The round sheet cover of our feeder has an upright slit, which we want closed and hidden. The sheet is 0.8 mm thick with an outside radius of 190.4 mm. The slit is 5 mm wide at the top and opens to as much as 7.5 mm at the foot.

Measured from the cover's lower edge, clamp parts lie across the slit below 18 mm and above 122 mm; only the length between them is to be covered. Behind the sheet there is a solid spigot up to 15 mm. Above that, 7 mm of depth is free before the vibrating parts.

There is no load but the cover's slight tremble at 88 Hz. The strip goes on from outside once the cover is clamped, and has to come out again by hand when the cover is opened for service. It is dry, at 0 to 40 °C. One per machine, 200 machines a year.

The slit varies by 2.5 mm along its height, so the strip has to hold in the widest place and still go into the narrowest. Soft EPDM allows that. Its section is constant, so it is cut from an extruded profile, of which a year's strips take 200 x 103 mm = 20.6 m.

In section it is an arrow with a cap. The arrow starts 0.8 mm wide, to find the slit, and grows over 4 mm to barbs 9 mm across. These catch by 2 mm a side where the slit is 5 mm, and still by 0.75 mm where it is 7.5, as long as the strip stands in the middle. The neck can shift there by 1.35 mm, and then one barb catches by 2.1 mm and the other not at all. Where the slit is under 6.9 mm both catch however the strip lies, so it stays in, but its foot may lift on one side. The neck behind them is 0.8 mm long, to suit the sheet, and 4.8 mm wide.

Outside, the cap is 25 mm wide and curved to the cover's radius, so it lies on the sheet by at least 7.4 mm each side, even with the neck against one edge of the slit. It swells from 1 mm at the edges to 3 mm in the middle. The clamp parts are 122 - 18 = 104 mm apart. At 103 mm long the strip covers the slit between them but for 0.5 mm at each end, which lets it go in; 92 mm would leave 12 mm of the slit open. Its lower end goes 18.5 mm above the cover's lower edge, so that it ends at 121.5 mm, clear of the upper clamp. The assembly has to place it at that height, since the program below sets only its length: with its lower end at 22 mm it would end at 125 mm, 3 mm into the upper clamp's parts.

CAD program (build123d, mm):

```python
"""Seam strip. A crowned trim whose barbed web is pressed into the seam.

The origin is on the cover's axis, level with the strip's own lower end, which goes 18.5 above the cover's lower edge. The seam lies toward +x.
"""

import math
from build123d import *

SPIGOT_R = 190
COVER_T = 0.8
SEAM_GAP = 5
COVER_GRIP = 0.4  # the worm clamps draw it this far onto the spigot
COVER_R = SPIGOT_R - COVER_GRIP + COVER_T
TONGUE_GAP = 0.1
STRIP_W = 25
STRIP_T = 1
STRIP_CROWN = 3
STRIP_H = 103  # the clamp parts above and below it are 104 apart
STRIP_BARB, STRIP_BARB_L = 2, 4  # it also catches low down, where the seam stands 2.5 wider on the spigot

with BuildPart() as strip:
    with BuildSketch():
        with BuildLine():
            neck, lip = (Vector(math.sqrt(COVER_R ** 2 - y ** 2), y) for y in (SEAM_GAP / 2 - TONGUE_GAP, STRIP_W / 2))
            back = neck.X - COVER_T
            Polyline((COVER_R + STRIP_CROWN, 0), (back - STRIP_BARB_L, 0), (back - STRIP_BARB_L, neck.Y - STRIP_BARB),
                     (back, SEAM_GAP / 2 + STRIP_BARB), (back, neck.Y), neck)
            RadiusArc(neck, lip, -COVER_R)
            edge = Line(lip, lip + Vector(STRIP_T, 0))
            TangentArc((COVER_R + STRIP_CROWN, 0), edge @ 1, tangent=(0, 1))
        make_face()
        mirror(about=Plane.XZ)
    extrude(amount=STRIP_H, dir=(0, 0, 1))

result = strip.part
```
